The first wheel in a hobby servo's reduction is driven by the motor and turns a small steel pinion on its own axis. Datum: the gearbox floor.

- Driver: 10 teeth, module 0.3, 20°, profile shift +0.4, 9.0 mm away, between -0.3 and 1.6 mm. The ratio is 5:1.
- The steel pinion it turns has 11 teeth, module 0.3, shift +0.45, turned down to 3.7 mm across over its lowest 1.1 mm, which starts at 0.15 mm.
- The next wheel sweeps past at 1.6 mm.
- Load at stall: 56 mN m, both ways. Speed up to 3,500 rpm.
- The axes run in moulded seats, so their distance varies a little.
- 100,000 a year, at low cost.

The load here is light: 56 mN m at 7.5 mm radius is 7.5 N. On a face of 1 mm, the root stress is about 7.5 / (1 x 0.3 x 0.36) = 70 MPa. Free-cutting brass carries that, cuts fast and needs no hardening, which serves the cost.

Fifty teeth give 5:1. They are shifted by -0.4, opposite to the driver, so the distance stays 9.0 mm. The tips are 15.36 mm across. Each tooth is thinned by 0.03 mm, so that the mesh keeps some play when the moulded seats lie a little close.

The hole is broached to the pinion's own tooth form, 0.02 mm tight across its diameters and teeth. Brass gives enough to take this without cracking, and the teeth lock the two together without a key or glue. With 1 mm of thickness the wheel stays 0.35 mm under the next one.

The model, in CadQuery:

```python
"""Lower wheel. Its origin lies on its axis, in its underside, which runs 0.25 above the gearbox floor."""

import math
import cadquery as cq

MESH_1 = 0.3, 10, 50, 0.4, -0.4  # module 0.3 is the finest hob
MESH_2 = 0.3, 11, 49, 0.45, -0.45
PRESSURE_ANGLE = 20
BACKLASH = 0.02  # off each tooth of the pinions
WHEEL_BACKLASH = 0.03  # off each tooth of this wheel, which runs between moulded seats
SPIGOT_PRESS = 0.02  # of a pinion's teeth in the brass wheel
LOWER_SPIGOT_D, LOWER_FACE = 3.7, 1


def polar(radius, degrees):
    return radius * math.cos(math.radians(degrees)), radius * math.sin(math.radians(degrees))


def tip_d(module, teeth, shift):
    return module * (teeth + 2 + 2 * shift)


def root_d(module, teeth, shift):
    return module * (teeth - 2.5 + 2 * shift)


def pinion_of(mesh):
    return mesh[0], mesh[1], mesh[3]


def wheel_of(mesh):
    return mesh[0], mesh[2], mesh[4]


def gear_outline(module, teeth, shift, tip=None, tight=0, backlash=BACKLASH):
    """Involute teeth, the first on +x. tip: their diameter, if they are topped; tight comes off all diameters and off each tooth."""
    alpha = math.radians(PRESSURE_ANGLE)
    base_r = module * teeth / 2 * math.cos(alpha)
    tip_r = ((tip or tip_d(module, teeth, shift)) - tight) / 2
    root_r = (root_d(module, teeth, shift) - tight) / 2
    foot_r = max(base_r, root_r + 0.4 * module)
    at_base = (math.pi / 2 + 2 * shift * math.tan(alpha) - (backlash + tight) / module) / teeth + math.tan(alpha) - alpha

    def half_tooth(r):
        roll = math.acos(base_r / r)
        return math.degrees(at_base - math.tan(roll) + roll)

    radii = [foot_r + (tip_r - foot_r) * f for f in (0, 0.15, 0.4, 0.7, 1)]
    pitch = 360 / teeth
    half_gap = pitch / 2 - half_tooth(foot_r)
    root_fillet = (-1, 1), (-0.85, 0.4), (-0.55, 0.08), (0, 0), (0.55, 0.08), (0.85, 0.4), (1, 1)  # shares of the gap and of the foot's height
    outline = cq.Workplane("XY").moveTo(*polar(foot_r, -half_tooth(foot_r)))
    for middle in (k * pitch for k in range(teeth)):
        rising = [polar(r, middle - half_tooth(r)) for r in radii]
        falling = [polar(r, middle + half_tooth(r)) for r in reversed(radii)]
        root = [polar(root_r + up * (foot_r - root_r), middle + pitch / 2 + across * half_gap) for across, up in root_fillet]
        outline = (
            outline.spline(rising[1:], includeCurrent=True)
            .threePointArc(polar(tip_r, middle), falling[0])
            .spline(falling[1:], includeCurrent=True)
            .spline(root[1:], includeCurrent=True)
        )
    return outline.close()


def socket_outline(mesh, spigot_d):
    """The toothed hole in a wheel, tight on the topped teeth of its pinion."""
    return gear_outline(*pinion_of(mesh), spigot_d, SPIGOT_PRESS)


wheel = gear_outline(*wheel_of(MESH_1), backlash=WHEEL_BACKLASH).extrude(LOWER_FACE)
wheel = wheel.cut(socket_outline(MESH_2, LOWER_SPIGOT_D).extrude(LOWER_FACE))

result = wheel
```
